A rocking lever hub turns on two ball bearings, 20 x 32 x 7 mm, on a fixed 20 mm axle. We need the part that sits on the axle between their inner rings.

The hub's shoulders hold the outer rings 24 mm apart, face to face. The inner rings measure 23.8 mm over the outside at their faces, and the outer rings begin at 24.2 mm. The hub's bore between the bearings is 29 mm and moves round your part, 45 swings a minute. A screw in the axle's end clamps both inner rings and everything between them with about 6 kN. The bearings must run free when it is tight. Two per machine, 24 a year.

The length decides whether the bearings live. If the piece is shorter than the 24 mm between the outer rings, the end screw squeezes the balls sideways. A piece of just 24 mm would leave nothing to spare: 6 kN alone shortens it by 0.016 mm (6000 x 24 / (132 mm² x 69,000 MPa)), and any error in turning can add to that. So the length is 0.05 to 0.1 mm more than the measured distance between the hub's shoulders, faced square at both ends. For a hub at its nominal size that is 24.05 to 24.1 mm, and the program draws the middle, 24.075 mm. Even the shortest is still 0.034 mm over when the screw is tight. The second bearing is then pressed in by both rings at once, until its inner ring meets the piece; its outer ring stops 0.05 to 0.1 mm short of its shoulder.

The end faces may touch only the inner rings. The outside is 24 mm with 0.3 mm chamfers, which makes each face 23.4 mm across: inside the ring's 23.8 mm and clear of the outer ring at 24.2 mm. Round it, 2.5 mm remains to the hub.

The 20.2 mm bore slides over the axle without needing a fit. The face is then about 110 mm², and 6 kN presses it with 55 MPa, which 6061-T6 carries easily. It is turned from bar, and since it stands still on the axle it has no wear to fear.

The part in FreeCAD (millimetres):

```python
"""Hub spacer."""

import FreeCAD as App
import Part
from FreeCAD import Vector

MODULE = 40
CHEEK = (278, 80, 10)
BEARING = (20, 32, 7)
SPACER_D = 24
SPACER_BORE = 20.2
SPACER_OVER = 0.075  # 0.05 to 0.1 longer than the measured distance between the hub's shoulders, so that the end screw can't squeeze the balls
DISC_Y = 137
HUB_FLANGE_T = 6
HUB_LENGTH = 38
HUB_OUT = DISC_Y + HUB_FLANGE_T


def turned(outline):
    """A piece turned about z from its half section."""
    points = [Vector(r, 0, z) for r, z in outline]
    profile = Part.Face(Part.makePolygon(points + points[:1]))
    return profile.revolve(Vector(0, 0, 0), Vector(0, 0, 1), 360)


def chamfered(d, low, high, edge=0.5):
    """The outside of a plain turned piece, from the low end up."""
    return [(d / 2 - edge, low), (d / 2, low + edge), (d / 2, high - edge), (d / 2 - edge, high)]


def bored(outside, bore):
    return [(bore / 2, outside[0][1]), *outside, (bore / 2, outside[-1][1])]


SPACERS = {"middle": 2 * MODULE, "outer": HUB_OUT - HUB_LENGTH - MODULE - CHEEK[2], "hub": HUB_LENGTH - 2 * BEARING[2] + SPACER_OVER}
name = "hub"

result = turned(bored(chamfered(SPACER_D, 0, SPACERS[name], 0.3), SPACER_BORE))
Part.show(result)
```
